In a floor robot's bin, a water tank surrounds a dust box on three sides. The tank needs a permanent, watertight top. Sizes are from the robot's centre and the bin's upper rim.

- Tank walls, 1.8 mm thick: straight sides at 107, front at 63 behind, round back of radius 159.7.
- Dust box: inside 70 to each side and back to 127 behind, wall 2.4. Its own lid takes the inner half of that wall.
- That lid hinges on 2 mm pins, 128.2 behind and 4.2 up; its knuckles are 5.5 wide, centred 42 to each side.
- A soft plug for a 12 mm hole: 88 left, 90 behind.
- A sprung latch hook, 10.2 wide, passes up from 149.7 to 154.1 behind and needs guiding. The latch rests against this part from below. It stands in a dry shaft at the tank's back, 11 to each side and with its front at 147.5 behind; the shaft's walls, 1.6 thick, reach the rim.
- Ribs of the robot's shell hang down to 2.4 up, at 22, 70 and 102 to each side; its ceiling is 6.9 up.

50,000 a year.

The top has to be tight for good, so it is ABS like the tank's walls and welded to them by ultrasound. A tongue 1.2 mm deep inside the outer wall places it for the weld. Flat on flat the seam can't be trusted to hold water, so the plate's underside has a ridge that melts in the weld, 0.3 mm high and 0.6 mm wide at its foot. It runs in a closed line over the tank's outer walls, the latch's shaft and the dust box's wall, along the middle of what the plate covers of each.

The plate is 2 mm thick, which leaves 0.4 mm under the shell's ribs; they keep the bin from rising. It is cut out round the dust box and covers the outer 1.05 mm of that wall, so the two lids meet over its middle with a gap of 0.3 mm.

Four knuckles, 3 mm wide, stand in pairs on both sides of the dust lid's. Their bores of 1.97 mm grip the pins, so the other lid turns and the pins stay. They end 6.2 mm above the rim, under the shell's ceiling and between its ribs.

The opening for the hook is 10.8 × 4.64 mm. That is 0.12 mm of play front and rear, so the lid guides the hook, and the plate beside it stops the latch.

The part in CadQuery (millimetres):

```python
"""Tank lid. Heights are from the floor, 64 below the bin's rim; +y is ahead, +x the robot's right."""

import math
import cadquery as cq

WALL = 2
DRAFT = 0.6  # degrees
LIGHT_PRESS = 0.03
RADIUS = 160
PIN_D = 2
BIN_R = RADIUS - 0.3
BIN_HALF = 107
BIN_Y = -63
BIN_TOP = 64
BIN_WALL = 1.8
DUST_HALF, DUST_BACK, DIVIDER = 70, -127, 2.4  # 0.3 litres of dust, and 0.35 of water round it
HINGE_Y, HINGE_Z, HINGE_X, LID_GAP = DUST_BACK - DIVIDER / 2, 68.2, 42, 0.15
LATCH_HALF = 11
LATCH_Y = -147.5
SHAFT_WALL = 1.6  # round the latch
RIDGE_H, RIDGE_W, RIDGE_LEAN = 0.3, 0.6, 40  # the weld melts it; its sides lean by 40 degrees, to a tip 0.1 wide
HOOK_Y = (-154.1, -149.7)
LATCH_PLAY = 0.12
FILL_AT = (-88, -90)


def polar(radius, angle, x=0, y=0):
    return x + radius * math.cos(math.radians(angle)), y + radius * math.sin(math.radians(angle))


def block(x0, x1, y0, y1, r, height, taper=0):
    """A block with rounded upright corners, standing on z = 0."""
    outline = (
        cq.Sketch()
        .push([((x0 + x1) / 2, (y0 + y1) / 2)])
        .rect(x1 - x0, y1 - y0)
        .reset()
        .vertices()
        .fillet(r)
    )
    return cq.Workplane("XY").placeSketch(outline).extrude(height, taper=taper)


def dust_plan(by, height, taper=0):
    """The dust box grown by so much, and open ahead."""
    return block(-DUST_HALF - by, DUST_HALF + by, DUST_BACK - by, BIN_Y - BIN_WALL + 20, 2 + by, height, taper)


def plan(inset, height, taper=0):
    sides = block(inset - BIN_HALF, BIN_HALF - inset, -RADIUS - 10, BIN_Y - inset, 3 - inset / 2, height, taper)
    return cq.Workplane("XY").circle(BIN_R - inset).extrude(height, taper=taper).intersect(sides)


def tank_opening(by, height, taper):
    """The tank's opening out to the middle of its welded seams, and grown by so much."""
    half = LATCH_HALF + SHAFT_WALL / 2 - by
    shaft = block(-half, half, -RADIUS - 10, LATCH_Y + SHAFT_WALL / 2 - by, 2 - by, height, -taper)
    return (
        plan(BIN_WALL / 2 - by, height, taper)
        .cut(dust_plan(0.75 * DIVIDER + LID_GAP / 2 - by, height, -taper))
        .cut(shaft)
    )


def knuckles(centres, width):
    """Hinge knuckles over the seam of the two lids, rooted behind it."""
    top = BIN_TOP + WALL
    eye, eye_r = (HINGE_Y, HINGE_Z), 2
    root, root_r = (HINGE_Y - 3.4, top - 0.2), 1.2
    along = math.degrees(math.atan2(root[1] - eye[1], root[0] - eye[0]))
    lean = math.degrees(math.acos((eye_r - root_r) / math.dist(eye, root)))
    band = (
        cq.Workplane("YZ")
        .moveTo(*polar(eye_r, along + lean, *eye))
        .threePointArc(polar(eye_r, along + 180, *eye), polar(eye_r, along - lean, *eye))
        .lineTo(*polar(root_r, along - lean, *root))
        .threePointArc(polar(root_r, along, *root), polar(root_r, along + lean, *root))
        .close()
        .extrude(HINGE_X + 7, both=True)
    )
    slices = (
        cq.Workplane("XY", origin=(0, 0, top - 2))
        .pushPoints([(x, HINGE_Y) for x in centres])
        .rect(width, 18)
        .extrude(8, taper=DRAFT)
    )
    pin = (
        cq.Workplane("YZ")
        .center(*eye)
        .circle((PIN_D - LIGHT_PRESS) / 2)
        .extrude(HINGE_X + 7, both=True)
    )
    return band.intersect(slices).cut(pin)


fill_hole = cq.Workplane("XY").center(*FILL_AT).circle(6).extrude(WALL)
hook_slot = (
    cq.Workplane("XY")
    .center(0, (HOOK_Y[0] + HOOK_Y[1]) / 2)
    .rect(10.8, HOOK_Y[1] - HOOK_Y[0] + 2 * LATCH_PLAY)
    .extrude(WALL)
)
plate = (
    plan(0, WALL)
    .cut(dust_plan(DIVIDER / 2 + LID_GAP, WALL))
    .cut(fill_hole)
    .cut(hook_slot)
    .translate((0, 0, BIN_TOP))
)

# tongue of the weld
tongue = (
    plan(BIN_WALL + 0.1, 1.2)
    .cut(plan(BIN_WALL + 1.3, 1.2))
    .cut(dust_plan(DIVIDER + 1, 1.2))
    .cut(cq.Workplane("XY").center(0, LATCH_Y).rect(2 * LATCH_HALF + 6, 30).extrude(1.2))
    .translate((0, 0, BIN_TOP - 1.2))
)

# ridge of the weld, a closed line, pointing down
ridge = (
    tank_opening(RIDGE_W / 2, RIDGE_H, RIDGE_LEAN)
    .cut(tank_opening(-RIDGE_W / 2, RIDGE_H, -RIDGE_LEAN))
    .mirror("XY")
    .translate((0, 0, BIN_TOP))
)

hinge = knuckles([side * HINGE_X + x for side in (1, -1) for x in (-4.5, 4.5)], 3)

result = plate.union(tongue).union(ridge).union(hinge)
```
